Job: a swinging link that guides the hip of a walking sculpture's left leg from a fixed pivot on the frame.

- The pivot axes are parallel and 336 mm apart.
- Each end holds a pressed-in flanged bush, 14 mm outside, with a flange of 20 x 1 mm and a rounded corner under it. At the frame pivot the flange faces the frame. At the hip it faces away from it.
- A 2 mm thrust washer runs on the face opposite each flange. The bush is 7 mm long over all and must reach into that washer.
- The link swings through 94 degrees, about 20 times a minute.
- A caught foot loads it with about 100 N along its length, in push or pull.
- Two a year, used indoors. Its weight is carried by the drive.

The link is pinned at both ends, so it sees only push and pull. A straight aluminium flat bar is enough, sawn to 372 mm, which leaves 18 mm beyond each pivot.

Buckling is a nearer limit than stress. A bar 31.75 x 4.76 mm buckles flatwise at π² x 69,000 x 285 / 336² = 1,700 N, against 100 N. The thickness also suits the bush: its 6 mm barrel passes through 4.76 mm of bar and stands 1.24 mm into the thrust washer.

Both seats are 14 mm, drilled and reamed in one jig so that the 336 mm holds. Each has a 1 mm chamfer for the bush's rounded corner, on the flange's side only, so 3.76 mm of land is left to grip. As the flanges face opposite ways, the two chamfers lie on opposite faces, and the bar is turned over between them.

The model, in build123d:

```python
"""Left upper rocker."""

from build123d import *

UPPER_ROCKER = 336
BAR_W = 31.75
BAR_END = 18
BAR_T = 4.76
BUSH_D = 14
BUSH_FLANGE_T = 1


def bush_seats(seats):
    """Each seat is (x, face): it is chamfered on the top face (1) or on the underside (-1), where the bush's flange lies."""
    for x, face in seats:
        with Locations(Plane((x, 0, face * BAR_T / 2), z_dir=(0, 0, face))):
            CounterSinkHole(BUSH_D / 2, BUSH_D / 2 + BUSH_FLANGE_T, counter_sink_angle=90)


length = UPPER_ROCKER
far_face = -1

with BuildPart() as bar:
    with Locations((length / 2, 0)):
        Box(length + 2 * BAR_END, BAR_W, BAR_T)
    bush_seats([(0, 1), (length, far_face)])

result = bar.part
```
